The cells of a rooftop solar module need a rear cover that insulates them and keeps weather out. Clear film bonds it on in a vacuum laminator at about 145 °C. Positions run from the module's centre.

- It covers glass of 1128 × 1716 mm with 2 mm corner radii.
- The layers in front of it are 4.4 mm thick. The whole stack goes into a 6 mm frame groove, with at least 0.5 mm of silicone on each face.
- Pairs of ribbon ends come through on the cross centre line, at 0 and ±367 mm. Each pair fills 4.4 × 6 mm.
- Cells start 6 mm either side of that line and must stay covered.
- A junction box is bonded round each pair, on silicone with a 14 mm round opening, then potted.
- Seen between the cells, it must look black.
- Heavy snow presses it onto two roof rails.
- 1000 V DC, class II; −40 to +85 °C, rain.
- 1,000,000 a year.

A black PET-based film does this job: the PET core insulates, a PVDF ply faces the weather and a primer bonds to the clear film. It is cut from the roll and punched. Because films shrink in the laminator, it is laid up oversize and trimmed to the glass afterwards, which gives it the same 1128 × 1716 mm outline and 2 mm corners.

At 0.3 mm it brings the stack to 4.7 mm, so the 6 mm groove keeps 0.65 mm of silicone on each face.

Three 10 mm holes let the ribbon ends through. A pair measures 7.4 mm across its corners, which leaves at least 1.3 mm all round for threading. The hole's edge stays 1 mm short of the cells; a 12 mm hole would leave next to nothing. It also lies 2 mm inside the 14 mm opening under each box, so the potting bonds to a ring of the sheet. Round holes have no corners where a tear could start.

The part in CadQuery (millimetres):

```python
"""Backsheet."""

import cadquery as cq

PANE_W, PANE_H, PANE_R = 1128, 1716, 2
BACKSHEET_T = 0.3
EXIT_D = 10  # openings for the ribbon ends
CELL_W = 182
COLUMN_GAP = 1.5
COLUMN_PITCH = CELL_W + COLUMN_GAP
GROUP_PITCH = 2 * COLUMN_PITCH
GROUP_XS = (-GROUP_PITCH, 0, GROUP_PITCH)

result = (
    cq.Workplane("XY")
    .rect(PANE_W, PANE_H)
    .extrude(BACKSHEET_T)
    .edges("|Z")
    .fillet(PANE_R)
    .cut(
        cq.Workplane("XY")
        .pushPoints([(x, 0) for x in GROUP_XS])
        .circle(EXIT_D / 2)
        .extrude(BACKSHEET_T)
    )
)
```
